Inside a foot pump's valve chuck, one sliding piece brings air from the hose, squeezes the rubber that grips the valve, and opens the valve. Distances are from the lever's pin axis, toward the valve.

- Shell: 14 mm outside, bore about 11 mm. A side slot 6.5 mm wide lets the hose connection out, centred at 6 mm when at rest.
- Lever cam: bears on the piece's back at 2.5 mm, pushes it to 4.19 and holds it at 4.0.
- Rubber bush: back face at 9.3 mm, 7.8 mm bore, 10.9 mm outside. The piece must seal on it.
- Valve stem: stops at 13.5 mm. Its core, just inside, stays shut at rest and opens when locked.
- Hose: 6 mm bore, 10 mm outside, crimped on.
- Air at up to 7 bar; force about 160 N.
- 200,000 a year.

Three jobs in one moving piece call for a moulding that slides well without grease, so I use acetal.

The body is 10.7 mm across and 7 mm long, from the cam at 2.5 to a face at 9.5 that already touches the bush. A well 5.6 mm wide opens in that face. From its floor a pin, 2.2 mm thick at its root, runs to 13.7 mm. At rest it is 0.2 mm inside the stem; locked, 1.7 mm, which opens the core. Air enters the well from the side and flows round the pin, so no rubber crosses its path.

The hose barb has a 6.4 mm root, 7 mm ridges and a bore that narrows from 2.8 to 2.4 mm.

One mould slide forms well and pin, another the barb's bore and nose, so no seam crosses the hose's seal. The gate sits on a flat 0.6 mm deep opposite the barb, away from the shell. At that flat the face still covers 0.85 mm of the bush.

The part in FreeCAD (millimetres):

```python
"""Plunger. It carries the hose and slides in the shell. Air runs from its barb into the well round its pin, so no rubber lies across the way.
Its face squeezes the bush and seals on it, and its pin opens the valve core."""

import FreeCAD as App
import Part
from FreeCAD import Vector

BARB_D, BARB_ROOT, BARB_L, BARB_CREST, BARB_BORE, BARB_CONE = 7, 6.4, 11, 7.1, 2.8, 1.2  # for hose of 6 mm bore
CHUCK_D = 14
INLET_Y = 6
INLET_X = 9.3
CAM_LOW = 2.5
PLUNGER_D = 10.7
PLUNGER_FACE = 9.5
PLUNGER_WELL = 5.6
BUSH_STEP = 13.5
GATE_FLAT = 0.6  # it keeps the gate's stub off the shell's bore
PLUNGER_TIP = BUSH_STEP + 0.2  # just short of the core of a valve that is pushed home


def turned(origin, axis, corners):
    """A round body from corners (x, radius) about the axis through origin."""
    points = [origin + axis * x + Vector(0, 0, radius) for x, radius in corners]
    return Part.Face(Part.makePolygon(points + points[:1])).revolve(origin, axis, 360)


def rim(shape, centre):
    """The round edges about centre."""
    return [e for e in shape.Edges if e.CenterOfMass.distanceToPoint(centre) < 1e-4]


def barb(x):
    """Corners of a barb that carries the hose from x onward. A cone and a radius blend it into its shoulder.
    The hose seals on the seamless nose, from the crest to the tip; the ridge behind it only grips."""
    r, root = BARB_D / 2, BARB_ROOT / 2
    return [(x - BARB_CONE, root + BARB_CONE), (x, root), (x + 3, root), (x + 3.1, r), (x + BARB_CREST - 0.1, root), (x + BARB_CREST, r), (x + BARB_L, r - 0.7), (x + BARB_L, 0)]


r, well, floor, neck = PLUNGER_D / 2, PLUNGER_WELL / 2, CAM_LOW + 2, BARB_ROOT / 2

body = turned(
    Vector(0, 0, 0),
    Vector(0, 1, 0),
    [(CAM_LOW, 0), (CAM_LOW, r), (PLUNGER_FACE, r), (PLUNGER_FACE, well), (floor, well - 0.15), (floor, 1.1), (PLUNGER_TIP, 0.9), (PLUNGER_TIP, 0)],
)
body = body.makeFillet(0.2, rim(body, Vector(0, CAM_LOW, 0)))
body = body.makeFillet(0.4, rim(body, Vector(0, PLUNGER_TIP, 0)))

inlet = turned(
    Vector(0, INLET_Y, 0),
    Vector(1, 0, 0),
    [(well + 0.2, 0), (well + 0.2, neck), (CHUCK_D / 2 + 0.3, neck), (CHUCK_D / 2 + 0.3, neck + BARB_CONE), *barb(INLET_X)],
)
inlet = inlet.makeFillet(1.5, rim(inlet, Vector(INLET_X, INLET_Y, 0)))  # the barb's root

bore = turned(
    Vector(0, INLET_Y, 0),
    Vector(1, 0, 0),
    [(1.5, 0), (1.5, BARB_BORE / 2 - 0.2), (INLET_X + BARB_L, BARB_BORE / 2), (INLET_X + BARB_L, 0)],
)

# the gate's flat
flat = Part.makeBox(2 * GATE_FLAT, PLUNGER_FACE, PLUNGER_D, Vector(-r - GATE_FLAT, INLET_Y - PLUNGER_FACE / 2, -r))

result = body.fuse(inlet).cut(bore).cut(flat).removeSplitter()
Part.show(result)
```
